Two hydraulic plungers lift a truck's mast, 300 a year in all, and each pushes with 18 kN at the rated load and 23 kN at the relief valve's setting through a 40 mm seal that is slid on from the top. From the plunger's lower shoulder, the underside of the mast's 40 mm top plate lies 885 mm up, with a 22 mm hole and a pair of spherical washers under it, 10.3 mm high and 21 mm in bore; a 3 mm rubber ring and a retaining washer with an M12 screw lie on top. Below the shoulder a guide ring has a seat 28 mm wide and 8 mm deep and is held by an M12 screw, and at full stroke the cylinder's two end seats are 1,790 mm apart, free to tilt.

The seal sets the 40 mm diameter, so buckling is the question. A plain 40 mm bar over the full 1,790 mm would buckle at about 81 kN, 3.5 times the highest load, and the tube stiffens the lower part.

I use hard-chromed, hardened shaft, which keeps the seal's running surface smooth. Only the ends are turned.

- The 40 mm length is 874.7 mm, which puts its top shoulder under the spherical washers. The shoulder carries the load.
- A 20 mm pin goes on through washers, plate and rubber, and ends flush with the rubber. It only locates, with 1 mm of play on each side in the plate.
- The lower spigot is 27.96 mm in diameter and 7 mm long, so the ring seats on the shoulder and not on the spigot's end.
- A slim taper, 4 mm long, leads the seal on.

Both ends are tapped M12, 24 mm deep.

The part in CadQuery (millimetres):

```python
"""Rod."""

import math
import cadquery as cq

UP = (0, 0, 1)
DOWN = (0, 0, -1)
PITCH = {3: 0.5, 4: 0.7, 5: 0.8, 6: 1, 8: 1.25, 10: 1.5, 12: 1.75, 16: 2}
LEAD_IN = 0.5


def tan(angle):
    return math.tan(math.radians(angle))


def rod(d, start, way, length):
    return cq.Workplane(cq.Plane(start, (1, 0, 0), way)).circle(d / 2).extrude(length)


def drilled(d, start, way, depth):
    """A blind hole that ends in the drill's point."""
    end = cq.Vector(*start) + cq.Vector(*way) * depth
    point = cq.Solid.makeCone(d / 2, 0, d / 2 / tan(59), end, cq.Vector(*way))
    return rod(d, start, way, depth).union(cq.Workplane(obj=point))


def tapped(size, start, way, depth):
    """A blind thread, drilled three pitches deeper."""
    drill = drilled(round(size - PITCH[size] + 0.01, 1), start, way, depth + 3 * PITCH[size])
    return drill.union(rod(size, start, way, depth))


STROKE = 800  # of the inner mast, and the carriage goes twice as far
INNER_TOP = 1335
TOP_T = 40
SEAT_Z = 345
ROD_D = 40
END_PIN = 20
CUSHION_T = 3
BALL_H = 10.3
GLAND_TOP = 955
GLAND_L = 50
ROD_Z = GLAND_TOP - GLAND_L - STROKE
ROD_SPIGOT = 28
ROD_SPIGOT_L = 8
ROD_L = INNER_TOP - BALL_H - SEAT_Z - ROD_Z
ROD_END = ROD_L + BALL_H + TOP_T + CUSHION_T
ROD_PROFILE = [(0, 1 - ROD_SPIGOT_L), (ROD_SPIGOT / 2 - LEAD_IN, 1 - ROD_SPIGOT_L), (ROD_SPIGOT / 2 - 0.02, 1.5 - ROD_SPIGOT_L), (ROD_SPIGOT / 2 - 0.02, 0), (ROD_D / 2 - 0.3, 0), (ROD_D / 2, 0.3),
               (ROD_D / 2, ROD_L - 4), (ROD_D / 2 - 1.5, ROD_L), (END_PIN / 2, ROD_L), (END_PIN / 2, ROD_END - 1), (END_PIN / 2 - 1, ROD_END), (0, ROD_END)]

plunger = (
    cq.Workplane("XZ")
    .polyline(ROD_PROFILE)
    .close()
    .revolve(360, (0, 0, 0), (0, 1, 0))
    .cut(tapped(12, (0, 0, 1 - ROD_SPIGOT_L), UP, 24))
    .cut(tapped(12, (0, 0, ROD_END), DOWN, 24))
)

result = plunger
```
